- Clamps two impellers and a spacer along a pump shaft, against a collar.
- Shaft thread M48 x 1.5, in stainless 420, usable for 19 mm beyond the locking washer.
- It presses through a 1 mm locking washer on an impeller hub bored 50 mm. The washer's rim is bent up against the nut after tightening.
- A fixed plate with a 70 mm bore surrounds it; the nut turns with the shaft and must not touch.
- Keys carry the torque. The axial load is about 1.3 kN: 1 bar on the 92 mm hubs of both impellers.
- Water and damp air, up to 1,750 rpm.
- During assembly the shaft's end is open, and a spanner can come from the side.
- 150 a year.

Since it sits in water for years and must still unscrew, the nut is stainless 304, turned from bar and then milled. That keeps rust away, but the shaft is stainless too, and the two can gall and seize if they are tightened dry. So the thread and the nut's end face get a water-resistant anti-seize paste for stainless steel at every assembly.

The 70 mm bore limits the outside. A normal hexagon would waste that room at its corners, so the nut is round, 66 mm across, with 2 mm free all round. Two flats, 60 mm apart, take the spanner and give the washer's rim something to lie against. They cost 3 mm a side and need only one milling set-up.

Length is 18 mm, which uses nearly all of the 19 mm of thread: twelve turns at 1.5 mm pitch, far more than 1.3 kN needs, but it gives the spanner a broad hold. The end face bears from the hub's 50 mm bore out to its own rim, over 1,200 mm² even with the flats cut, so even a hard pull on the spanner does not mark the hub.

The model, in FreeCAD:

```python
"""Impeller nut."""

import FreeCAD as App
import Part
from FreeCAD import Vector

EDGE = 0.5
NUT_THREAD = 48
NUT_D = 66
NUT_FLATS = 60
NUT_L = 18

r_in = NUT_THREAD / 2
r_out = NUT_D / 2

# Half section in the YZ plane, so the outer seam falls on a flat
profile = Part.makePolygon([
    Vector(0, r_in + EDGE, 0),
    Vector(0, r_in, EDGE),
    Vector(0, r_in, NUT_L - EDGE),
    Vector(0, r_in + EDGE, NUT_L),
    Vector(0, r_out - EDGE, NUT_L),
    Vector(0, r_out, NUT_L - EDGE),
    Vector(0, r_out, EDGE),
    Vector(0, r_out - EDGE, 0),
    Vector(0, r_in + EDGE, 0),
])
ring = Part.Face(profile).revolve(Vector(0, 0, 0), Vector(0, 0, 1), 360)

flats = Part.makeBox(
    NUT_D + 1, NUT_FLATS, 2 * NUT_L,
    Vector(-(NUT_D + 1) / 2, -NUT_FLATS / 2, -NUT_L),
)
nut = ring.common(flats)

result = nut
Part.show(result)
```
